Front half of a toy cat's head, with x across, y up from the chin and z forward from the seam. Yearly need: 100,000.

The rear half meets it at z = 0 on a curve through (0, 0), (±36, 9.5), (±43.3, 24), (±39.5, 58), (±17, 81) and (0, 83), with a lip 1.3 high, 1.05 inside the edge. Screws come from behind at (0, 72) and (±32, 15). The neck, 18.2 across, stands on the y axis up to a flange at y = 6.8, and the head turns on it.

Soft ears, open in front and 13.5 deep, go over two ear fronts, from x = ±20 to ±40 and y = 58 to 91. One screw each at (±33, 80) reaches 4.8 in; each ear must survive a 90 N pull.

A flanged dark visor fits from behind: 72 wide, y = 30 to 64. The eye board's front lies at z = 13.2, with screws at (±20, 24). The nose sits at z = 45.2 on a 2.9 peg at (0, 28.3). A foil under the crown must sense a finger.

Everything here mounts along z, so the mould can open that way with no slides. Core and cavity shut off on each other in the visor's window. I choose ABS with 2.0 walls: stiff enough for a head, and thin enough for the foil to sense a finger through the crown.

The ear fronts are hollow and part of the shell. A 4.8 boss in each takes the ear's screw, so the 90 N pull goes straight into the face and not into a glued piece. Two more bosses end at z = 13.2 for the eye board, and three meet the rear half's screws.

At the neck, a half bore of 18.5 runs through the chin and an inner plate, which lies under the neck's flange and keeps the head on. A bevel runs round the visor's window. Whiskers and mouth are ribs 0.7 proud, formed in the same shot. The nose gets a flat and a 3.0 hole.

The model, in CadQuery:

```python
"""Face shell."""

import math
import cadquery as cq

WALL = 2.0
DRAFT, RIB_DRAFT = 1.0, 0.6
PLAY = 0.3
LIP = 1.3
REBATE_FROM = 0.95
PILOT = 1.8
BOSS = 4.8
NECK_JOURNAL = 18.2
NECK_PLATE = (4.2, 6.6)
HEAD = ((0, 0), (19, 1.7), (36, 9.5), (43.3, 24), (41.8, 42), (39.5, 58), (32, 73), (17, 81), (0, 83))
FACE = ((0, 20), 45, 2.5)
HEAD_SCREWS = ((0, 72), (32, 15), (-32, 15))
VISOR = ((0, 33.3), (13, 31.6), (23, 29.8), (30.5, 30.4), (34.7, 34.5), (36, 42), (35.2, 50), (31.5, 55.5), (24, 60), (14, 62.7), (0, 64))
VISOR_BACK = 21
VISOR_BEVEL = (1.1, 0.45)  # depth and slope
NOSE = ((0, 24.3), (2.6, 25.3), (5.3, 28), (5.6, 30.2), (3.2, 31.3), (0, 31.5))
NOSE_SEAT = 45.2
NOSE_PEG = (0, 28.3)
WHISKERS = (((23, 23.2), (31, 25.9), (39, 29.4)), ((21.6, 18.2), (29, 17.7), (36.3, 17.9)), ((0.5, 24), (5.5, 18.8), (13.5, 21.3)))
WHISKER_WIDE, WHISKER_HIGH = 1.6, 0.7
EYE = (19, 46)
EYE_BOARD_FACE = 13.2
EYE_SCREWS = ((20, 24), (-20, 24))
INNER_EAR = ((36, 58), (39.2, 65.5), (39.7, 77), (37.3, 87.3), (33.7, 91.3), (29.5, 90), (24, 85.3), (19.8, 77.5), (22, 67.5), (29, 59))
INNER_EAR_FACE = 14.3
EAR_SCREW = (33, 80)


def both_sides(half):
    return (*half, *((-x, y) for x, y in half[-2:0:-1]))


HEAD, VISOR, NOSE = map(both_sides, (HEAD, VISOR, NOSE))
SLOPE = math.tan(math.radians(DRAFT))
FAR = 50  # beyond any wall


def inset_points(outline, inset, count=40):
    """Evenly spaced points of the closed curve through the outline, moved inward."""
    curve = cq.Edge.makeSpline([cq.Vector(*p) for p in outline], periodic=True)
    return [curve.positionAt(k / count) + cq.Vector(0, 0, inset).cross(curve.tangentAt(k / count)) for k in range(count)]


def contour(points, z=0):
    lifted = [p + cq.Vector(0, 0, z) for p in points]
    return cq.Wire.assembleEdges([cq.Edge.makeSpline(lifted, periodic=True, parameters=list(range(len(points) + 1)))])


def shoulder_curve(fullness, count, last):
    """Width and height along a quarter of a superellipse."""
    angles = [math.radians(last * k / (count - 1)) for k in range(count)]
    return [(math.cos(a) / (r := (math.cos(a) ** fullness + math.sin(a) ** fullness) ** (1 / fullness)), math.sin(a) / r) for a in angles]


def dome(outline, crown, high, fullness, inset=0):
    """A drafted dome on the outline, up to its crown."""
    rim, crown, rise = inset_points(outline, inset), cq.Vector(*crown), high - inset
    sections = [
        contour([crown + (p - crown) * (wide * (1 - 1.5 * SLOPE * up * rise / (p - crown).Length)) for p in rim], up * rise)
        for wide, up in shoulder_curve(fullness, 15, 86)
    ]
    return cq.Workplane(obj=cq.Solid.makeLoft(sections))


def prism(outline, inset, tip, root, draft=DRAFT):
    """The inset outline at z = tip, growing by the draft toward z = root."""
    grown = inset - abs(root - tip) * math.tan(math.radians(draft))
    sections = [contour(inset_points(outline, inset), tip), contour(inset_points(outline, grown), root)]
    return cq.Workplane(obj=cq.Solid.makeLoft(sections, True))


def studs(places, d, tip, root, draft=RIB_DRAFT):
    """Round bosses or holes: d at z = tip, growing by the draft toward z = root."""
    long = root - tip
    cone = cq.Solid.makeCone(d / 2, d / 2 + long * math.tan(math.radians(draft)), long, cq.Vector(0, 0, tip))
    return cq.Workplane("XY").pushPoints(places).eachpoint(lambda at: cone.moved(at))


def rib(xs, ys, tip, root, draft=RIB_DRAFT):
    """A rib or pocket between two x and two y at z = tip, growing by the draft toward z = root."""
    (x0, x1), (y0, y1), grow = xs, ys, abs(root - tip) * math.tan(math.radians(draft))
    return (
        cq.Workplane("XY", origin=((x0 + x1) / 2, (y0 + y1) / 2, tip))
        .rect(x1 - x0, y1 - y0)
        .workplane(offset=root - tip)
        .rect(x1 - x0 + 2 * grow, y1 - y0 + 2 * grow)
        .loft(ruled=True)
    )


def arc_slot(points, wide, z):
    """The outline of a round-ended slot along the arc through three points."""
    arc = cq.Edge.makeThreePointArc(*[cq.Vector(*p, z) for p in points])
    places = [arc.positionAt(k) for k in (0, 0.5, 1)]
    along = [arc.tangentAt(k) * (wide / 2) for k in (0, 0.5, 1)]
    across = [cq.Vector(0, 0, 1).cross(t) for t in along]
    left = [p + n for p, n in zip(places, across)]
    right = [p - n for p, n in zip(places, across)]
    return cq.Wire.assembleEdges([
        cq.Edge.makeThreePointArc(left[0], left[1], left[2]),
        cq.Edge.makeThreePointArc(left[2], places[2] + along[2], right[2]),
        cq.Edge.makeThreePointArc(right[2], right[1], right[0]),
        cq.Edge.makeThreePointArc(right[0], places[0] - along[0], left[0]),
    ])


def stroke(points, wide, tip, root, draft=RIB_DRAFT):
    """A curved bar through three points, growing by the draft toward z = root."""
    grown = wide + 2 * abs(root - tip) * math.tan(math.radians(draft))
    return cq.Workplane(obj=cq.Solid.makeLoft([arc_slot(points, wide, tip), arc_slot(points, grown, root)], True))


def bosses(places, tip=0):
    return studs(places, BOSS, tip, FAR)


def pilots(places, mouth, deep):
    return studs(places, PILOT, mouth - 0.1, mouth + deep, -RIB_DRAFT)


EAR_SCREWS = (EAR_SCREW, (-EAR_SCREW[0], EAR_SCREW[1]))


def face_body(inset=0):
    thin = inset * 0.7
    ears = prism(INNER_EAR, thin, INNER_EAR_FACE - 1.2 * inset, 0).mirror("YZ", union=True)
    return dome(HEAD, *FACE, inset).union(ears)


def visor_bevel():
    """The window's edge is bevelled all round, where it meets the face."""
    (deep, slope), middle = VISOR_BEVEL, cq.Vector(0, EYE[1])
    floor = dome(HEAD, *FACE, deep).val()
    rim = []
    for p in inset_points(VISOR[3:] + VISOR[:3], 0):
        upright = cq.Edge.makeLine(p + cq.Vector(0, 0, 1), p + cq.Vector(0, 0, FAR))
        rim.append((p, max(v.Z for v in upright.intersect(floor).Vertices())))
    sections = [
        contour([p + (p - middle).normalized() * (slope * (z - foot)) for p, foot in rim], z)
        for z in (VISOR_BACK, FACE[1] + 1)
    ]
    return cq.Workplane(obj=cq.Solid.makeLoft(sections, True))


neck_plate = rib((-14, 14), (NECK_PLATE[0] + 0.15, NECK_PLATE[1] - 0.1), LIP, FAR)
neck_bore = (
    cq.Workplane("XZ", origin=(0, -3, 0))
    .circle((NECK_JOURNAL + PLAY) / 2)
    .extrude(-(NECK_PLATE[1] + 0.3 + 3))
)
nose_hole = cq.Workplane("XY", origin=(*NOSE_PEG, NOSE_SEAT - 4)).circle(3 / 2).extrude(5)
ear_pockets = (
    prism(INNER_EAR, 1.7, INNER_EAR_FACE - 0.9, INNER_EAR_FACE + 0.1, 25)
    .cut(dome(HEAD, *FACE, -0.3))
    .mirror("YZ", union=True)
)

room = (
    face_body(WALL)
    .cut(bosses(HEAD_SCREWS + EAR_SCREWS))
    .cut(bosses(EYE_SCREWS, EYE_BOARD_FACE))
    .cut(neck_plate)
)

whiskers = cq.Workplane("XY")
for points in WHISKERS:
    for side in (1, -1):
        whiskers = whiskers.union(stroke([(side * x, y) for x, y in points], WHISKER_WIDE - 0.4, FACE[1] + 1, 18))
whiskers = whiskers.intersect(dome(HEAD, *FACE, -WHISKER_HIGH))

shell = (
    face_body()
    .cut(visor_bevel())
    .union(whiskers)
    .union(prism(NOSE, 0.1, NOSE_SEAT, NOSE_SEAT - 2.5))
    .cut(prism(NOSE, -0.1, NOSE_SEAT, FAR))
    .cut(ear_pockets)
    .cut(prism(HEAD, REBATE_FROM, 0, LIP, 0))
    .cut(room)
    .cut(prism(VISOR, 0, FACE[1], 12))
    .cut(neck_bore)
    .cut(nose_hole)
    .cut(pilots(HEAD_SCREWS, LIP, 15))
    .cut(pilots(EAR_SCREWS, 0, 11))
    .cut(pilots(EYE_SCREWS, EYE_BOARD_FACE, 16))
)

result = shell
```
